When the operator lifts a sewing machine's foot, a link and a cross shaft move together, and this lever connects them. The shaft is 8 mm in diameter. The link's pivot starts 20.5 mm in front of the shaft's axis and 4 mm below it, and rises 9.8 mm. There the lever turns on a shoulder screw, 6.95 mm in diameter with 6.2 mm between head and link. The presser spring can load the pivot with about 75 N. Lever and shaft must never slip against each other, since the same shaft releases the thread's tension; no adjustment is wanted. A 3 mm cross hole, upright while the foot is down, goes through the shaft 3 mm from its end, which is level with the lever's outer face. It is oiled by hand now and then. One goes into each of 400 machines a year.

Since nothing needs adjusting and slip isn't allowed, I pin the lever through the shaft's cross hole. The torque is 75 N × 20.5 mm = 1.5 N·m, which puts about 190 N on each side of a 3 mm pin, or 27 N/mm² in shear.

The shoulder screw leaves 6.2 mm, so the lever is 6 mm plate with 0.2 mm of end play. It is laser cut from C45, then reamed in a jig: 8 mm for the shaft, 7 mm for the shoulder, and slightly under 3 mm for the pin, to hold it tight. The pin's hole lies in the middle of the thickness and leaves 1.5 mm of plate on each side.

The eyes have radii of 7.5 and 6.5 mm and are joined by straight tangents. The lever swings from 11° below level to 16° above, so its end moves less than 1 mm sideways and the link stays nearly upright.

The part in FreeCAD (millimetres):

```python
"""Lifter lever."""

import FreeCAD as App
import Part
from FreeCAD import Vector
from math import acos, atan2, cos, hypot, sin

PIN_FIT = 0.01
BAR = 8
PIN = 7
LINK = 6
LIFTER = (35, 172)
LIFTER_END = (14.5, 168)


def rel(point, origin):
    return (point[0] - origin[0], point[1] - origin[1])


def web(a, b):
    """Two round eyes (x, y, radius), joined by tangents."""
    way, lean = atan2(b[1] - a[1], b[0] - a[0]), acos((a[2] - b[2]) / hypot(*rel(b, a)))

    def on(eye, angle):
        x, y, r = eye
        return Vector(x + r * cos(angle), y + r * sin(angle), 0)

    a1, a2 = on(a, way - lean), on(a, way + lean)
    b1, b2 = on(b, way - lean), on(b, way + lean)
    back = Vector(a[0], a[1], 0) * 2 - on(a, way)
    edges = [
        Part.LineSegment(a1, b1).toShape(),
        Part.Arc(b1, on(b, way), b2).toShape(),
        Part.LineSegment(b2, a2).toShape(),
        Part.Arc(a2, back, a1).toShape(),
    ]
    return Part.Face(Part.Wire(edges))


def make_lifter_lever():
    end = rel(LIFTER_END, LIFTER)
    lever = web((0, 0, 7.5), (*end, 6.5)).extrude(Vector(0, 0, LINK))
    bar_hole = Part.makeCylinder(BAR / 2, LINK)
    pin_hole = Part.makeCylinder(PIN / 2, LINK, Vector(*end, 0))
    cross_bore = Part.makeCylinder((3 - PIN_FIT) / 2, 16, Vector(0, 8, LINK / 2), Vector(0, -1, 0))
    return lever.cut(bar_hole).cut(pin_hole).cut(cross_bore)


result = make_lifter_lever()
Part.show(result)
```
